An operator's screen and keyboard hang on the end of a swing arm, and this part joins them. Heights are from the arm's underside, depths run back from the front face of a swivel block.

- Swivel block: 100 wide, height 62 to 98, M6 threads in its front at ±42, height 81.
- Screen in front: 2.1 kg, M4 on a 75 x 75 square, centred at height 297. Its four screws also earth this part.
- Keyboard bracket: two side cheeks 110 apart inside, M5 bolts at height -54, depth 13, and height -43, depth 31.
- Arm: 30 wide, 30 high, pivoting at depth 28. It must swing 58° to either side of straight back.

The operator leans on the keyboard with 150 N, 234 mm in front of the block's face. We make 60 a year.

This is a bracket with three faces, one flat for screen and swivel and two at the sides for the keyboard. A channel folded from 2 mm DC01 gives all three with two bends. It is 109 mm wide.

The flat web runs from height -26 to 350 and takes the screen's 4.5 mm holes and the two M6 screws. Behind the screen the cheeks are only 16 mm deep. Lower down they are 44 mm, because the leaning load passes there, and they run below the web to the keyboard's bolts.

At the upper bolt only the cheeks are left. There 150 N on about 258 mm is 39 N m on 780 mm³, or 50 MPa. Deeper cheeks would be stiffer but would catch the arm: at 58° it passes their edge by about 0.9 mm.

A channel 110 mm wide with 45 mm cheeks would be too tight. Powder coating would make it about 110.2 mm wide, but the keyboard's cheeks are only 110 apart, and about 109.8 once they are coated too. The arm would pass by 0.4 mm, which one degree of error in a bend uses up. At 109 mm the part is about 109.2 mm wide when coated, and the bolts draw up the 0.6 mm that is left. With 44 mm cheeks the arm still has about 0.5 mm when a bend is one degree out.

Each cheek also has two 8 mm holes. The edges are brushed round before powder coating, since hands come near. On the back of the web, a spot 10 mm across is masked at each of the screen's four holes, so that the screw heads sit on bare steel and earth the part.

CAD program (OpenSCAD, mm):

```openscad
/* Column. x runs across, y up from the arm's underside, z back from the web's front, which lies 2 mm ahead of the swivel block's face.
COLUMN_Y and the first figure of each pair in CHEEK_BOLTS are measured back from the arm's pivot. */

$fn = 96;
eps = 0.01;

function grid(us, vs) = [for (u = us, v = vs) [u, v]];
function pair(half) = [-half, half];

// clearance holes
CLEAR_4 = 4.5;
CLEAR_5 = 5.5;
CLEAR_6 = 6.6;

COLUMN_W = 109;  // the width leaves room for paint in the keyboard's bracket
COLUMN_D = 44;   // the depth leaves room for the arm
COLUMN_Y = -30;
COLUMN_ZS = [-26, 350];
STAND_T = 2;
COLUMN_SCREWS = grid(pair(42), [81]);
CHEEK_BOLTS = [[-15, -54], [3, -43]];
MONITOR_Z = 297;
VESA = grid(pair(37.5), pair(37.5));  // VESA 75, M4

low = COLUMN_ZS[0];
top = COLUMN_ZS[1];
side = COLUMN_W / 2;
t = STAND_T;
lip = 16;  // depth of the sides behind the monitor

// Holes through the web, at [x, y]
module web_holes(spots, d) {
    for (p = spots)
        translate([p[0], p[1], -eps])
            cylinder(d = d, h = t + 2 * eps);
}

// Holes through both cheeks, at [y, z]
module cheek_holes(spots, d) {
    for (p = spots)
        translate([-side - eps, p[0], p[1]])
            rotate([0, 90, 0])
                cylinder(d = d, h = COLUMN_W + 2 * eps);
}

// Area with its two lower corners rounded to r about the centres of the bends
module trough(r, high) {
    half = side - 2 * t;
    hull() {
        for (x = pair(half))
            translate([x, 2 * t])
                circle(r);
        translate([-half - r, 2 * t])
            square([2 * (half + r), high - 2 * t]);
    }
}

// Web, square bends and the straight part of the sides
module channel() {
    translate([0, top, 0])
        rotate([90, 0, 0])
            linear_extrude(top - low)
                difference() {
                    trough(2 * t, lip);
                    trough(t, lip + eps);
                }
}

module cheek() {
    rotate([90, 0, 90])
        linear_extrude(t)
            polygon([
                [top, 2 * t], [top, lip], [120, lip], [85, COLUMN_D], [-50, COLUMN_D],
                [-62, 22], [-62, 3.5 * t], [low, 3.5 * t], [low, 2 * t]
            ]);
}

difference() {
    union() {
        channel();
        for (x = [-side, side - t])
            translate([x, 0, 0])
                cheek();
    }
    translate([0, MONITOR_Z, 0])
        web_holes(VESA, CLEAR_4);
    web_holes(COLUMN_SCREWS, CLEAR_6);
    cheek_holes([for (b = CHEEK_BOLTS) [b[1], b[0] - COLUMN_Y]], CLEAR_5);
    cheek_holes(grid([41, 100], [20]), 8);
}
```
